- Closes a sealed transformer tank and carries its works and terminals.
- Datum: centre of the top face; x along the tank, y to the rear.
- Tank rim: 970 x 480, with 30 M10 bolts on a rectangle at x = ±467.5, y = ±222.5; 11 a long side, 6 an end, corners included. The gasket lies under the cover, squeezed to 6.
- HV bushings: 74 holes at x = 0, ±200, y = 135.
- LV bushings: 45 holes at x = ±55, ±165, y = -140, with 361 A in each phase. Stainless strips 5 wide can be welded in between them.
- Welded fittings, by nominal diameter: 40 at (100, 15), 30 at (345, -140), 36 at (-370, 110), 20 at (-340, -140).
- Lugs at (±415, 0) lift the unit, 950 kg or perhaps 1,050; welded ribs below spread this load.
- An earth tab needs an upright rear face at x = 300.
- Gas to 35 kPa; rain.
- 1,000 a year.

Lugs, ribs and fittings are all welded on, so the cover is mild steel. One laser cut places every hole, and folding makes the edges without a press tool.

The sheet is 5 thick. The ribs share the lifting load, so the sheet needn't be thick enough to do it alone.

All four edges are folded down into skirts, 32 deep from the top face. They stiffen the edge between bolts, and they hang 21 below the rim's seat, so rain drips off clear of the gasket. The rear one gives the earth tab its upright face. They stand 10 clear of the rim and stop 55 short of each corner.

Each LV phase carries 361 A through the plate. Closed steel round a single stem would be magnetised and heat up. A slit 5.2 wide therefore joins the four LV holes, and the stainless strips fill it without closing the magnetic path.

The bolt holes are 11 across, at pitches of 93.5 and 89.

The part in CadQuery (millimetres):

```python
"""Cover. Its top face lies on z = 0."""

import cadquery as cq

CLEAR = {4: 4.5, 5: 5.5, 6: 6.6, 8: 9, 10: 11, 12: 13, 16: 17.5, 20: 21}
COVER_L, COVER_W, COVER_T, COVER_R = 970, 480, 5, 5
SKIRT_OUT, SKIRT_H, SKIRT_SHORT = 15, 32, 55
BOLT_X, BOLT_Y, BOLTS_LONG, BOLTS_END = 467.5, 222.5, 11, 6
BOLT_ROW = [-BOLT_X + k * 2 * BOLT_X / (BOLTS_LONG - 1) for k in range(BOLTS_LONG)]
BOLT_COLUMN = [-BOLT_Y + k * 2 * BOLT_Y / (BOLTS_END - 1) for k in range(1, BOLTS_END - 1)]
BOLT_SPOTS = [(x, y) for y in (-BOLT_Y, BOLT_Y) for x in BOLT_ROW] + [(x, y) for x in (-BOLT_X, BOLT_X) for y in BOLT_COLUMN]
INSERT_W = 5  # non-magnetic strips between the LV holes, welded in and ground flush
HV_PITCH = 200
HV_Y = 135
HV_HOLE = 74
LV_PITCH = 110
LV_Y = -140
LV_HOLE = 45  # seat of a 1 kV 630 A bushing, EN 50386
HV_XS = [(k - 1) * HV_PITCH for k in range(3)]
LV_XS = [(k - 1.5) * LV_PITCH for k in range(4)]  # c, b, a, neutral
TAP_X = 100
TAP_Y = 15
TAP_BOSS_D = 40
WELD_GAP = 0.2
GAUGE_X = 345
GAUGE_HOLE = 30
FILLER_X = -370
FILLER_Y = 110
FILLER_HOLE = 36
POCKET_X = -340
POCKET_HOLE = 20


def bent(root, edge, side, plane):
    """The section of a skirt, from the cover's side out to its outer face; its inside radius is one thickness."""
    return (
        cq.Workplane(plane)
        .moveTo(side * root, 0)
        .lineTo(side * (edge - 2 * COVER_T), 0)
        .tangentArcPoint((side * edge, -2 * COVER_T), relative=False)
        .lineTo(side * edge, -SKIRT_H)
        .lineTo(side * (edge - COVER_T), -SKIRT_H)
        .lineTo(side * (edge - COVER_T), -2 * COVER_T)
        .tangentArcPoint((side * (edge - 2 * COVER_T), -COVER_T), relative=False)
        .lineTo(side * root, -COVER_T)
        .close()
    )


openings = [
    (CLEAR[10], BOLT_SPOTS), (HV_HOLE, [(x, HV_Y) for x in HV_XS]), (LV_HOLE, [(x, LV_Y) for x in LV_XS]),
    (TAP_BOSS_D + WELD_GAP, [(TAP_X, TAP_Y)]), (GAUGE_HOLE, [(GAUGE_X, LV_Y)]),
    (FILLER_HOLE, [(FILLER_X, FILLER_Y)]), (POCKET_HOLE, [(POCKET_X, LV_Y)]),
]
cover = cq.Workplane("XY").rect(COVER_L, COVER_W).extrude(-COVER_T).edges("|Z").fillet(COVER_R)
for plane, across, length in (("YZ", COVER_W, COVER_L), ("XZ", COVER_L, COVER_W)):
    for side in (-1, 1):
        section = bent(across / 2, across / 2 + SKIRT_OUT, side, plane)
        cover = cover.union(section.extrude(length / 2 - SKIRT_SHORT, both=True))

for diameter, spots in openings:
    cover = cover.cut(cq.Workplane("XY").pushPoints(spots).circle(diameter / 2).extrude(-COVER_T))
cover = cover.cut(
    cq.Workplane("XY").center(0, LV_Y).rect(3 * LV_PITCH, INSERT_W + WELD_GAP).extrude(-COVER_T)
)

result = cover
```
